- Front half of the piston in a 25 mm bore, greased and anodised. Datum: the rod's shoulder, which it bears on; distances run rearward.
- Rod: journal 6.97, shoulder 9.96; O-ring in the rod from 2.1 to 4.0.
- Double-acting seal 25 x 19 x 2.1.
- Ring magnet 20 x 14 x 2 and, round it, a split wear band 25 x 22 x 2.
- A retainer bears on this piece at 6.1. Its hub is 13.7 across and 2.2 long, its flange 24.6.
- Cushion ring in front: 17 across, 2.25 thick, bore 10.8 over a 0.9 lip, then 12.2. Its landing face is 0.65 ahead of the datum.
- It lands in a recess 20.4 across and 2 deep, round an 11 mm hole with 0.3 broken edges; metal may meet only after 0.85 of give.
- 2,100 N of clamping, plus about 900 N as the tool stops.
- 5,000 made yearly.

Every surface is round about one axis, so the piston is turned from 6061 bar. The rod's bore, the seal's groove and the band's seat are cut in one chucking to run true. It gets a thin anodic coat.

The 24.6 diameter keeps metal off the bore while the band guides. The seal's groove is 19 across and 2.3 wide, with 0.8 lands. Behind it a 20.3 cup takes the magnet inside a 22 mm skirt, which carries the band. The skirt is 2.1 long, 0.1 less than the retainer's hub, so clamping goes through the hub and not the thin skirt.

In front, the cushion snaps over an 11.8 bead into an 11 mm neck. A seat 0.6 high lifts it; without this seat, metal would meet after 0.25 instead of 0.85.

A 0.5 chamfer at the bore leads the rod's O-ring in and still leaves the shoulder about 28 mm² to bear on: (2,100 + 900) / 28 = 107 MPa at most.

The part in CadQuery (millimetres):

```python
"""Piston. The end of the skirt is z = 0."""

import cadquery as cq

EDGE, FINE_EDGE = 0.3, 0.15  # broken edges and lead-ins
PISTON_D = 24.6
LAND = 0.8  # beside the seal, and the retainer's flange
SEAL_GROOVE_D, SEAL_GROOVE_WIDTH = 19, 2.3
MAGNET_D = 20
MAGNET_THICK = 2
MAGNET_PLAY = 0.3  # on its diameters
CUP_D = MAGNET_D + MAGNET_PLAY
SKIRT_D, SKIRT_LENGTH = 22, MAGNET_THICK + 0.1  # the wear band's seat, round the magnet
SEAT_D, SEAT_HEIGHT = 17.4, 0.6  # raises a cushion, so that it can give 0.85 before metal meets
NECK_D, NECK_WIDTH = 11, 1  # a cushion snaps into it
BEAD_D, HUB_LENGTH = 11.8, 1.6
RING_LEAD = 0.5  # lets the rod's O-ring into the piston
PISTON_RIM = SKIRT_LENGTH + 2 * LAND + SEAL_GROOVE_WIDTH
PISTON_SEAT = PISTON_RIM + SEAT_HEIGHT
PISTON_LENGTH = PISTON_SEAT + HUB_LENGTH
JOURNAL_NOMINAL = 7  # the piston's seat


def rims(part, z, diameter):
    """The full circles of that diameter at height z."""
    return part.edges("%CIRCLE").filter(
        lambda e: abs(e.Center().z - z) < 0.01 and abs(2 * e.radius() - diameter) < 0.01
    ).vals()


def cushion_hub(z):
    """Corners of the seat, neck and bead that carry a cushion on a face at z, and of the bore's end."""
    seat, bead, end = z + SEAT_HEIGHT, z + SEAT_HEIGHT + NECK_WIDTH, z + SEAT_HEIGHT + HUB_LENGTH
    return [(SEAT_D / 2, z), (SEAT_D / 2, seat), (NECK_D / 2, seat), (NECK_D / 2, bead), (BEAD_D / 2, bead), (BEAD_D / 2, end), (JOURNAL_NOMINAL / 2, end)]


groove_from = SKIRT_LENGTH + LAND
groove_to = groove_from + SEAL_GROOVE_WIDTH
r = PISTON_D / 2
piston = (
    cq.Workplane("XZ")
    .polyline([
        (JOURNAL_NOMINAL / 2, 0), (SKIRT_D / 2, 0), (SKIRT_D / 2, SKIRT_LENGTH), (r, SKIRT_LENGTH), (r, groove_from),
        (SEAL_GROOVE_D / 2, groove_from), (SEAL_GROOVE_D / 2, groove_to), (r, groove_to), (r, PISTON_RIM), *cushion_hub(PISTON_RIM)])
    .close()
    .revolve(360, (0, 0, 0), (0, 1, 0))
    .cut(cq.Workplane("XY").circle(CUP_D / 2).extrude(SKIRT_LENGTH))
)
piston = piston.newObject(
    rims(piston, 0, CUP_D) + rims(piston, PISTON_RIM, PISTON_D) + rims(piston, PISTON_LENGTH, BEAD_D)
).chamfer(EDGE)
piston = piston.newObject(rims(piston, 0, SKIRT_D)).chamfer(FINE_EDGE)
piston = piston.newObject(rims(piston, PISTON_LENGTH, JOURNAL_NOMINAL)).chamfer(RING_LEAD)

result = piston
```
